A worm drive tips a fingertip pad, and this part holds its motor and worm beside the pad's yoke. Datum: the yoke's side face and underside.

- Worm wheel: on the pad's axis, height 27, square to the face; mid-plane 10.1 outside it.
- Worm: upright, in the wheel's mid-plane, 9.51 beside its axis. On the index unit it stands on one side, on the middle unit on the other. Its thread starts at height 20.9.
- Worm spindle: 3 mm, in two flanged bearings 3 × 6 × 2.5, flange 7.2 × 0.6. Thrust 30 N.
- Motor below the worm: 13 mm diameter, 31 long plus an 8 mm encoder; pilot 6 × 1.5. The lead leaves downward.
- A separate strap closes round the motor, with two screws 18 apart.
- Yoke face: central upright groove, 4 wide, each flank held to ±0.012, 1 deep, up to height 17, with M2 threads at heights 2.5 and 10.5.
- Two a year, one for each hand.

The worm's thrust and side load must not reach the motor. A boss 8 mm across therefore carries both worm bearings, one at each end of a bore 7 mm long, reamed straight through. The motor hangs below on the same axis, in a half-round saddle that the strap closes.

The piece is an E, milled from aluminium 6061-T6: top plate, saddle and lower fork on a 2.5 mm web. The fork is open 13.6 mm, so the 13 mm motor slides up through it, and it then guards the encoder's end and the lead.

Centre distance decides the mesh. A tongue 3.97 mm wide fits the yoke's groove with 0.03 mm of room at nominal size, its flanks held to ±0.012 mm. At the worst limits the pair is 0.018 mm too tight, and the tongue must then be eased by hand. There is a tongue with screw holes on each edge of the web, 9.51 mm from the worm's axis, so one shape serves both hands.

CAD program (CadQuery, mm):

```python
"""Motor holder. An E: top plate, saddle and guard fork. Tongues and holes on both edges of the web serve either hand.
Origin: on the worm's axis, at the top plate's underside; 10.1 outside the yoke's side face and 13 above its underside. +x leads away from the yoke, +z up."""

import math
import cadquery as cq

CLEARANCE = {1.6: 1.8, 2: 2.4, 2.5: 2.9, 3: 3.4, 4: 4.5, 6: 6.6}
LEAD_IN = 0.3
PRESS = 0.01
BEARING_OUTER, BEARING_RIM = 6, 0.6  # MF63ZZ
SHIM_T = 0.5
MOTOR_D = 13
MODULE, TEETH, HELIX = 0.5, 20, 3.2
WHEEL_W = 5
WORM_D = 9
WHEEL_D = MODULE * TEETH / math.cos(math.radians(HELIX))
CENTRES = (WHEEL_D + WORM_D) / 2
YOKE_W = 43
CHEEK_SCREWS_Z = (2.5, 10.5)
KEY_W = 4
KEY_H = 0.9
KEY_PLAY = 0.03
PITCH_CLAMP = YOKE_W / 2 + BEARING_RIM + SHIM_T  # outer faces of the shims
WHEEL_HUB_L = 6.5
WHEEL_AT = PITCH_CLAMP + WHEEL_HUB_L + WHEEL_W / 2
HOLDER_Z = 13  # underside of the holder's top plate, above the yoke's underside
HOLDER_W, HOLDER_WEB, HOLDER_TOP, HOLDER_DROP, HOLDER_FORK_T, HOLDER_REACH, FORK_W = 24, 2.5, 2, 46, 2.5, 8.5, 13.6
HOLDER_BACK = YOKE_W / 2 - WHEEL_AT
BOSS_D, BOSS_TOP = 8, 7
STRAP_Z = -22.5
STRAP_H = 5
STRAP_GAP = 0.3
STRAP_SCREWS = 18

KEY_BACK = HOLDER_BACK - KEY_H
WEB_FRONT = HOLDER_BACK + HOLDER_WEB

# the E, seen from the side
holder = (
    cq.Workplane("XZ")
    .polyline([
        (HOLDER_BACK, -HOLDER_DROP),
        (HOLDER_REACH, -HOLDER_DROP),
        (HOLDER_REACH, HOLDER_FORK_T - HOLDER_DROP),
        (WEB_FRONT, HOLDER_FORK_T - HOLDER_DROP),
        (WEB_FRONT, STRAP_Z - STRAP_H / 2),
        (-STRAP_GAP, STRAP_Z - STRAP_H / 2),
        (-STRAP_GAP, STRAP_Z + STRAP_H / 2),
        (WEB_FRONT, STRAP_Z + STRAP_H / 2),
        (WEB_FRONT, 0),
        (HOLDER_REACH, 0),
        (HOLDER_REACH, HOLDER_TOP),
        (HOLDER_BACK, HOLDER_TOP),
    ])
    .close()
    .extrude(HOLDER_W / 2, both=True)
)

# bearing boss
boss = cq.Workplane("XY", origin=(0, 0, HOLDER_TOP)).circle(BOSS_D / 2).extrude(BOSS_TOP - HOLDER_TOP)
holder = holder.union(boss)

# tongues
keys = (
    cq.Workplane("YZ", origin=(HOLDER_BACK, 0, 0))
    .pushPoints([(s * CENTRES, (HOLDER_TOP - HOLDER_Z) / 2) for s in (-1, 1)])
    .rect(KEY_W - KEY_PLAY, HOLDER_TOP + HOLDER_Z)
    .extrude(-KEY_H)
)
holder = holder.union(keys)

# motor saddle
motor = cq.Workplane("XY", origin=(0, 0, STRAP_Z - STRAP_H / 2)).circle(MOTOR_D / 2).extrude(STRAP_H)
holder = holder.cut(motor)

# guard fork
fork = (
    cq.Workplane("XY", origin=(HOLDER_REACH, 0, -HOLDER_DROP))
    .slot2D(2 * HOLDER_REACH + FORK_W, FORK_W)
    .extrude(HOLDER_FORK_T)
)
holder = holder.cut(fork)

# bearing bore, with a lead-in at both ends
holder = (
    holder.copyWorkplane(cq.Workplane("XY", origin=(0, 0, BOSS_TOP)))
    .cskHole(BEARING_OUTER - PRESS, BEARING_OUTER + 2 * LEAD_IN, 90, depth=BOSS_TOP)
    .edges(cq.selectors.NearestToPointSelector((0, 0, 0)))
    .chamfer(LEAD_IN)
)

# cheek screws
cheek_screws = (
    cq.Workplane("YZ", origin=(KEY_BACK, 0, 0))
    .pushPoints([(s * CENTRES, z - HOLDER_Z) for s in (-1, 1) for z in CHEEK_SCREWS_Z])
    .circle(CLEARANCE[2] / 2)
    .extrude(KEY_H + HOLDER_WEB)
)
holder = holder.cut(cheek_screws)

# strap screws, M2
strap_screws = (
    cq.Workplane("YZ", origin=(HOLDER_BACK, 0, 0))
    .pushPoints([(s * STRAP_SCREWS / 2, STRAP_Z) for s in (-1, 1)])
    .circle(2 / 2)
    .extrude(-STRAP_GAP - HOLDER_BACK)
)
holder = holder.cut(strap_screws)

result = holder
```
